- Closes a rotary coupling between a rod that does not turn and a cam plate that does.
- All positions are behind the cam plate's rear edge, on the common axis.
- Cam plate: 6 mm thick, tapped M4 on the axis.
- Coupling cup: its mouth is 1.8 mm behind, threaded M13 × 0.5, 6 mm deep. Its rear end has two flats for a spanner, 14 mm across.
- Rod head inside the cup: 9.8 mm diameter, front at 4.9 mm, with a 3 mm pivot whose tip is at 4.5 mm. The pivot pushes on this part and needs 0.1 mm of play.
- Thrust bearing behind the rod's head: 12 mm outside diameter, front at 6.7 mm. Its front washer does not turn and must not touch this part.
- The whole coupling slides in a 16 mm bore.
- Load 337 N either way; the M4 joint is tightened to 1.2 N·m.
- Greased, 5 to 60 °C; one per gripper, 400 grippers a year.

One turned piece carries both threads, so the pull runs straight along the axis. Its weakest section is the 3 mm relief behind the M4 thread. Tightening to 1.2 N·m puts about 1500 N there, or 212 MPa; about half of the torque also twists it, which makes about 290 MPa in all. The working load alone makes 48 MPa. With the pivot rubbing on its inner face at up to 48 MPa as well, I choose 42CrMo4, hardened and tempered.

A 15.6 mm flange seats on the cup's mouth and stays inside the 16 mm bore. Behind it, the M13 × 0.5 thread ends in a relief so that the flange can close fully. A flat recess, 10.4 mm wide and 2 mm deep, clears the rod's head and leaves the pivot its 0.1 mm.

There is no room for a hexagon, so two 2 mm holes in the flange take a pin spanner, which tightens the M13 thread first. The cam plate then blocks the holes, so the M4 thread is tightened by the cup's flats.

The part in build123d (millimetres):

```python
"""Coupling stud. Z runs along the axis toward the cam plate, whose rear edge is at Z = 23."""

import math
from dataclasses import dataclass
from build123d import *

PZ = (0, 0, 1)
NZ = (0, 0, -1)
SIDES = (1, -1)
PITCH = {2.5: 0.45, 3: 0.5, 4: 0.7, 5: 0.8, 13: 0.5}  # ISO coarse, and the coupling's fine thread
FINE = 1  # pitch of any thread that PITCH does not list
DRILL_POINT, JIG_DRILL_POINT, FLAT_POINT = 140, 118, 180
LEAD = 0.3  # lead-in chamfer of seats and spigots


@dataclass
class Holes:
    """Like holes: their mouths, the way into the metal, and a kind: drilled, flat, milled, reamed, bored or tapped."""
    name: str
    kind: str
    d: float
    depth: float
    way: tuple
    at: list
    through: bool = False
    lead: float = 0
    lead_angle: float = 45
    tip: float = DRILL_POINT

    @property
    def pitch(self):
        return PITCH.get(self.d, FINE)

    @property
    def core(self):
        if self.kind == "reamed":
            return round(self.d - (0.2 if self.d < 13 else 0.5), 1)
        return round(self.d - self.pitch, 2) if self.kind == "tapped" else self.d

    @property
    def core_depth(self):
        return self.depth + (0 if self.through else {"tapped": 1.6 * self.pitch, "reamed": 0.6}.get(self.kind, 0))

    @property
    def lead_depth(self):
        return self.lead / math.tan(math.radians(self.lead_angle))


@dataclass
class Groove:
    """A turned groove: the diameter that it is cut into, its floor diameter, its lower flank and its width."""
    rim: float
    floor: float
    z: float
    width: float


def point_length(d, tip=DRILL_POINT):
    return d / 2 / math.tan(math.radians(tip / 2))


def land(d, z0, z1, start=0.0, end=0.0):
    """(diameter, z) corners of one step of a turned outline, with chamfers; negative chamfers open a bore."""
    first = [(d - 2 * start, z0), (d, z0 + abs(start))] if start else [(d, z0)]
    return first + ([(d, z1 - abs(end)), (d - 2 * end, z1)] if end else [(d, z1)])


CAM_THICK = 6
CAM_BACK = 23
STUD = 4
STUD_RELIEF = 3
CUP_FRONT = 21.2
CUP_THREAD = Holes("stud thread", "tapped", 13, 6, NZ, [(0, 0, CUP_FRONT)], tip=FLAT_POINT)
ROD_HEAD_D = 9.8
ROD_TIP = 18.5
PIVOT_PLAY = 0.1
STUD_BACK, STUD_FLANGE, STUD_FLANGE_FRONT, STUD_TIP = 16.6, 15.6, 22.1, CAM_BACK + 7
STUD_OUT = (land(CUP_THREAD.d, STUD_BACK, CUP_FRONT, LEAD) + land(STUD_FLANGE, CUP_FRONT, STUD_FLANGE_FRONT, end=0.2)
            + land(CAM_THICK, STUD_FLANGE_FRONT, CAM_BACK) + land(STUD, CAM_BACK, STUD_TIP, end=0.5))
STUD_RELIEFS = Groove(CUP_THREAD.d, 12.2, CUP_FRONT - 1.3, 1.3), Groove(STUD, STUD_RELIEF, CAM_BACK, 1.5)
STUD_RECESS = Holes("room for the rod's head", "flat", ROD_HEAD_D + 0.6, ROD_TIP + PIVOT_PLAY - STUD_BACK, PZ, [(0, 0, STUD_BACK)])
STUD_HOLES = Holes("pin spanner holes", "drilled", 2, 1.8, NZ, [(s * 4.4, 0, STUD_FLANGE_FRONT) for s in SIDES], tip=JIG_DRILL_POINT)


def outline(plane, corners):
    with BuildSketch(plane) as sketch:
        with BuildLine():
            Polyline(*corners, close=True)
        make_face()
    return sketch.sketch


def half_section(steps):
    """What lies between a turned outline and the Z axis."""
    corners = [(0, steps[0][1]), *[(d / 2, z) for d, z in steps], (0, steps[-1][1])]
    return outline(Plane.XZ, list(dict.fromkeys(corners)))


def turn(steps, mode=Mode.ADD):
    revolve(half_section(steps), Axis.Z, mode=mode)


def cut_grooves(*grooves):
    for g in grooves:
        air = g.rim / 2 + math.copysign(0.01, g.rim - g.floor)
        revolve(outline(Plane.XZ, [(g.floor / 2, g.z), (air, g.z), (air, g.z + g.width), (g.floor / 2, g.z + g.width)]), Axis.Z, mode=Mode.SUBTRACT)


def cut_holes(*sets):
    for h in sets:
        steps = [(h.d + 2 * h.lead, 0), (h.d, h.lead_depth), (h.d, h.depth)]
        if h.kind in ("drilled", "reamed", "tapped") and not h.through:
            steps += [(h.core, h.depth), (h.core, h.core_depth), (0, h.core_depth + point_length(h.core, h.tip))]
        with BuildPart(mode=Mode.PRIVATE) as hole:
            turn(steps)
        with Locations(*[Plane(origin=p, z_dir=h.way) for p in h.at]):
            add(hole.part, mode=Mode.SUBTRACT)


with BuildPart() as part:
    turn(STUD_OUT)
    cut_grooves(*STUD_RELIEFS)
    cut_holes(STUD_RECESS, STUD_HOLES)

result = part.part
```
